A palletizing robot stands on a welded pedestal, and this part is the face that carries it; 400 are needed a year. Measured from its centre, the robot's foot has eight M24 bolts, put in from above, at (±375, ±287) and (±287, ±375) mm, and two Ø20 mm locating pins at (331, 331) and (−331, −331) that enter 16 mm. Four legs of 150 mm square tube stand below, centred at (±452, ±452), and the pedestal may cover 1.3 × 1.3 m. From below, fitters must reach cable clamps on a bridge with screws at (±125, 160), an earth screw at (−135, 270) and an oil drain at (80, 46). The hardest stops bring about 28 kN m of overturning and about 32 kN m of twist.

The legs' outer faces lie 527 mm from the centre, so a 1,070 mm square leaves an 8 mm ledge for the weld all round. I cut it from S235 plate by plasma: it welds readily, and the outline needs no accuracy.

The thickness comes from the bolts. 25 mm gives an M24 thread slightly more than its own diameter, so no nuts have to be held between the legs. The robot can tip any way, at worst straight away from a bolt, which lies 472 mm from the centre. Overturning then loads that bolt with 28 kN m × 472 / 892,000 mm² = 15 kN, which is little for M24.

One opening of 330 × 300 mm with 40 mm corners, shifted 180 mm off centre, reaches clamps, earth screw and drain together. The pin holes are reamed 17 mm deep, so the pins cannot fall through. All round holes are drilled in a jig after welding, because the heat would pull them out of place. Eight plain Ø22 mm holes complete the plate.

The part in build123d (millimetres):

```python
"""Pedestal top."""

import math
from typing import NamedTuple
from build123d import *

PITCH = {3: 0.5, 4: 0.7, 5: 0.8, 6: 1, 8: 1.25, 10: 1.5, 12: 1.75, 16: 2, 20: 2.5, 24: 3}
TAP_DRILL = {3: 2.5, 4: 3.3, 5: 4.2, 6: 5, 8: 6.8, 10: 8.5, 12: 10.2, 16: 14, 20: 17.5, 24: 21}
CLEAR = {3: 3.4, 4: 4.5, 5: 5.5, 6: 6.6, 8: 9, 10: 11, 12: 13.5, 16: 17.5, 20: 22, 24: 26}
DRILL_POINT, TWIST_POINT = 140, 118


class Holes(NamedTuple):
    """A pattern of like holes that go into a face; the plane's z points out of the face."""
    plane: Plane
    points: list
    d: float
    depth: float
    kind: str = "drilled"  # drilled, countersunk, tapped, reamed or honed
    through: bool = False
    sunk: tuple = ()  # counterbore or spot face: diameter, and how far it rises above the plane
    pitch: float = 0

    @property
    def places(self):
        return [self.plane.location * Pos(x, y, 0) for x, y in self.points]

    @property
    def drill_depth(self):
        return self.depth + (0 if self.through else 3 * self.pitch)

    @property
    def point(self):
        return TWIST_POINT if self.kind in ("reamed", "honed") or not (self.through or self.pitch) else DRILL_POINT

    @property
    def drill_d(self):
        return TAP_DRILL[self.d] if self.pitch and self.pitch == PITCH.get(self.d) else self.d - self.pitch


def tapped(plane, points, d, depth, through=False, sunk=(), pitch=0):
    return Holes(plane, points, d, depth, "tapped", through, sunk, pitch or PITCH[d])


def clear(plane, points, d, depth, sunk=()):
    return Holes(plane, points, CLEAR[d], depth, "drilled", True, sunk)


def bores(*patterns):
    """The metal that these patterns of holes take away."""
    out = []
    for h in patterns:
        r, core = h.d / 2, h.drill_d / 2
        mouth = [(0, h.sunk[1]), (h.sunk[0] / 2, h.sunk[1]), (h.sunk[0] / 2, 0), (r, (r - h.sunk[0] / 2) * (h.kind == "countersunk"))] if h.sunk else [(0, 0), (r, 0)]
        run_out = [(core, -h.depth), (core, -h.drill_depth)] if h.drill_depth > h.depth else []
        point = 0 if h.through else core / math.tan(math.radians(h.point / 2))
        hole = spun([*mouth, (r, -h.depth), *run_out, (0, -h.drill_depth - point)])
        out += [place * hole for place in h.places]
    return out


def corners(x, y):
    return [(x, y), (-x, y), (-x, -y), (x, -y)]


def top(z, x=0, y=0):
    return Plane((x, y, z), (1, 0, 0), (0, 0, 1))


def outline(points):
    """A polygon; a third number rounds that corner."""
    points = [p for p, q in zip(points, points[1:] + points[:1]) if tuple(p[:2]) != tuple(q[:2])]
    with BuildSketch() as sketch:
        with BuildLine():
            Polyline([p[:2] for p in points], close=True)
        make_face()
        for p in points:
            if len(p) > 2 and p[2]:
                fillet(sketch.vertices().sort_by_distance((*p[:2], 0))[0], p[2])
    return sketch.sketch


def spun(profile, plane=Plane.XY):
    """A profile of (radius, height) revolved about the plane's z."""
    with BuildPart() as part:
        with BuildSketch(Plane(plane.origin, plane.x_dir, -plane.y_dir)):
            add(outline(profile))
        revolve(axis=Axis(plane.origin, plane.z_dir))
    return part.part


def pair(x=0, y=0):
    return [(x, y), (-x, -y)]


def rounded_box(x, y, r):
    return [(*p, r) for p in corners(x, y)]


TABLE = 1070
TABLE_T = 25
PLATE_CORNER = 15
FOOT_BOLTS = corners(375, 287) + corners(287, 375)
FOOT_PINS = pair(331, 331)
FOOT_PIN_D = 20
FOOT_PIN_IN = 16
TABLE_HOLES = {"bolts": tapped(top(TABLE_T), FOOT_BOLTS, 24, TABLE_T, True),
               "pins": Holes(top(TABLE_T), FOOT_PINS, FOOT_PIN_D, FOOT_PIN_IN + 1, "reamed"),
               "spare": clear(top(TABLE_T), corners(112, 400) + corners(420, 112), 20, TABLE_T)}
HAND_HOLE = [(x, y + 180, r) for x, y, r in rounded_box(165, 150, 40)]  # under the base's cable clamps and earth screw

with BuildPart() as part:
    with BuildSketch():
        RectangleRounded(TABLE, TABLE, PLATE_CORNER)
        add(outline(HAND_HOLE), mode=Mode.SUBTRACT)
    extrude(amount=TABLE_T)
    add(bores(*TABLE_HOLES.values()), mode=Mode.SUBTRACT)

result = part.part
```
